- **Job:** join a stranded power cable to a bolted terminal, outdoors at −40 to 90 °C. Crimped once; 50,000 a year, at low cost.
- **Datum:** outer bolt hole's centre on the terminal face; distances run toward the cable.
- **Terminal:** flat, from −15.9 to 60.35 mm. Holes of 14.3 mm at 0 and 44.45 mm, 1/2 in bolts at 54 N m, washers 27 to 35 mm across.
- **Cable:** parallel to the terminal, aluminium or copper, 107 mm², 13.4 mm across; enters at least 45 mm.
- **Crimp dies:** take a round barrel 22.2 ±0.25 mm across, over at least 40 mm. Their places must show.
- **Storage cap:** slips 13.5 mm over the barrel; its ring, 16.8 to 18.4 mm across, lands on the mouth.
- **Loads, separately:** 2 kN along the cable; 200 N sideways at the entry.
- **Current:** 260 A.
- **Room:** 175 × 35 mm.
- Far end of the bore closed; outside edges rounded.

The dies want a soft round barrel and the bolts want a flat pad. One aluminium 1350 tube, 22.2 × 4.1 mm, gives both when one end is pressed flat cold. Tin plating suits either cable metal.

- **Barrel:** the 14.0 mm bore clears the strand by 0.6 mm. Its 233 mm² of aluminium conducts like 142 mm² of copper. Two tick bands place the dies.
- **Neck:** 26.6 mm long, so the fold stays gentle. The bore closes in a wedge that stops the cable at about 51 mm.
- **Pad:** two walls, 8.2 mm thick, flush with the barrel. The cable's axis is then only 7 mm from the pad's middle, and 2 kN gives 2000/244 + 2000 × 7/327 = 51 MPa against a yield of 75.
- **Washer side:** 18.15 mm from inner hole to neck clears a centred 35 mm washer.
- **Edges:** trimmed to 30.2 mm wide and rounded R2, with R1 at the end.
- **Mouth:** a flat ring 16 to 19.2 mm across seats the cap.

The part in build123d (millimetres):

```python
"""Lug body.

The barrel's axis is z, its mouth lies at z = 0, and the contact face looks toward -y.
The brief's datum, the outer bolt hole, is at (0, -11.1, 139.1); the brief's distances run toward -z.
"""

import math
from build123d import *

BARREL_D, WALL = 22.2, 4.1  # seamless 7/8 in tube; its bore takes 4/0 AWG strand of 13.4
LENGTH = 155.0
FLAT_L = 78.5  # the washer face has room for a 35 washer on the inner bolt
NECK_L = 1.2 * BARREL_D  # the flattening die's long, straight run-out
PAD_L, PAD_W = 85.7, 30.2  # the contact face runs on to the heel
EDGE_R, END_R = 2.0, 1.0  # the folded edges are trimmed and rounded after pressing
HEEL_R, HEEL_ANGLE = 2.0, 30  # a low heel, as the pad lies flush with the barrel instead of joggled
HOLLOW_R, HOLLOW_L = 6.0, 14.0  # the neck falls away under the heel
MOUTH_CHAMFER, RIM_R = 1.0, 1.5  # lead-ins for the strands, and for the cap and the sealing sleeve
HOLE_D, HOLE_PITCH, HOLE_END = 14.3, 44.45, 15.9  # NEMA CC 1 two-hole pad, for 1/2 in bolts
HOLE_CHAMFER = 0.3
BAND_Z = (27.5, 46.0)  # knurled bands that place the crimp dies
TICKS, TICK_L, TICK_W, TICK_DEPTH = 44, 2.5, 0.5, 0.2
WEDGE_TIP, WEDGE_SHORT = 0.1, 0.5  # the bore closes in a wedge just before the pad's root
BARREL_R, BORE_D, PAD_T = BARREL_D / 2, BARREL_D - 2 * WALL, 2 * WALL
ROOT_Z, HEEL_Z = LENGTH - FLAT_L, LENGTH - PAD_L
BARREL_L = ROOT_Z - NECK_L
FACE_Y = -BARREL_R
PAD_Y, BACK_Y = FACE_Y + WALL, FACE_Y + PAD_T
HOLE_Z = (LENGTH - HOLE_END, LENGTH - HOLE_END - HOLE_PITCH)
PRESSED_W = math.pi * (BARREL_D - WALL) / 2 + WALL
FLARE = (PRESSED_W - BARREL_D) / 2 / NECK_L  # slope of the neck's sides
SHOULDER = BORE_D / NECK_L  # slope of the neck's back
BLEND_L = (PRESSED_W - PAD_W) / FLARE  # the neck's sides curve into the pad's


def section(z, front, width, depth, corner):
    """A rounded outline at z that lies against the plane y = front; even a round one keeps four short sides to loft from."""
    with BuildSketch(Plane.XY.offset(z)) as outline:
        with Locations((0, front + depth / 2)):
            RectangleRounded(width, depth, min(corner, depth / 2 - 0.01))
    return outline.sketch.face()


def neck_section(back):
    """The neck's skin, so far back from the pad's root."""
    blend = max(1 - back / BLEND_L, 0)
    width = PRESSED_W - 2 * FLARE * back - (PRESSED_W - PAD_W) * blend**2
    return section(ROOT_Z - back, FACE_Y, width, PAD_T + SHOULDER * back, BARREL_R * back / NECK_L + EDGE_R * blend**4)


def heel_line():
    """The heel and the hollow under it, seen from the side as (y, z)."""
    with BuildLine() as line:
        heel = JernArc((FACE_Y, HEEL_Z), (0, -1), HEEL_R, HEEL_ANGLE)
        hollow = JernArc(heel @ 1, heel % 1, HOLLOW_R, -HEEL_ANGLE)
        TangentArc(hollow @ 1, (FACE_Y, HEEL_Z - HOLLOW_L), tangent=hollow % 1)
    return line.wire()


with BuildPart() as body:
    # Neck and pad; the pad's two walls lie shut on each other and are drawn as one
    loft([neck_section(NECK_L), neck_section(BLEND_L)], ruled=True)
    loft([neck_section(back) for back in (BLEND_L, BLEND_L / 2, 0)])
    extrude(neck_section(0), amount=FLAT_L)
    fillet(body.edges().group_by(Axis.Z)[-1], END_R)
    # Wedge end of the bore
    loft([section(BARREL_L, PAD_Y, BORE_D, BORE_D, BORE_D / 2),
          section(ROOT_Z - WEDGE_SHORT, PAD_Y, PRESSED_W - PAD_T, WEDGE_TIP, WEDGE_TIP / 2)], ruled=True, mode=Mode.SUBTRACT)
    # Heel
    with BuildSketch(Plane.YZ):
        with BuildLine():
            add(heel_line())
            Polyline((FACE_Y, HEEL_Z), (FACE_Y - WALL, HEEL_Z), (FACE_Y, HEEL_Z - HOLLOW_L))
        make_face()
    extrude(amount=PAD_W, both=True, mode=Mode.SUBTRACT)
    # Barrel
    with BuildSketch(Plane.XZ) as wall:
        with Locations((BORE_D / 2, 0)):
            Rectangle(WALL, BARREL_L, align=Align.MIN)
        fillet(wall.vertices().sort_by_distance((BARREL_R, 0))[0], RIM_R)
        chamfer(wall.vertices().sort_by_distance((0, 0))[0], MOUTH_CHAMFER)
    revolve()
    # Bolt holes, chamfered on both faces
    for y, way in ((FACE_Y, -1), (BACK_Y, 1)):
        with Locations(*[Plane((0, y, z), z_dir=(0, way, 0)) for z in HOLE_Z]):
            CounterSinkHole(HOLE_D / 2, HOLE_D / 2 + HOLE_CHAMFER, counter_sink_angle=90)
    # Crimp bands
    with BuildSketch(*[Plane.XY.offset(z) for z in BAND_Z]):
        with PolarLocations(BARREL_R, TICKS, start_angle=180 / TICKS):
            Polygon((-TICK_DEPTH, 0), (TICK_DEPTH, -TICK_W), (TICK_DEPTH, TICK_W), align=None)
    extrude(amount=TICK_L / 2, both=True, mode=Mode.SUBTRACT)

result = body.part
```
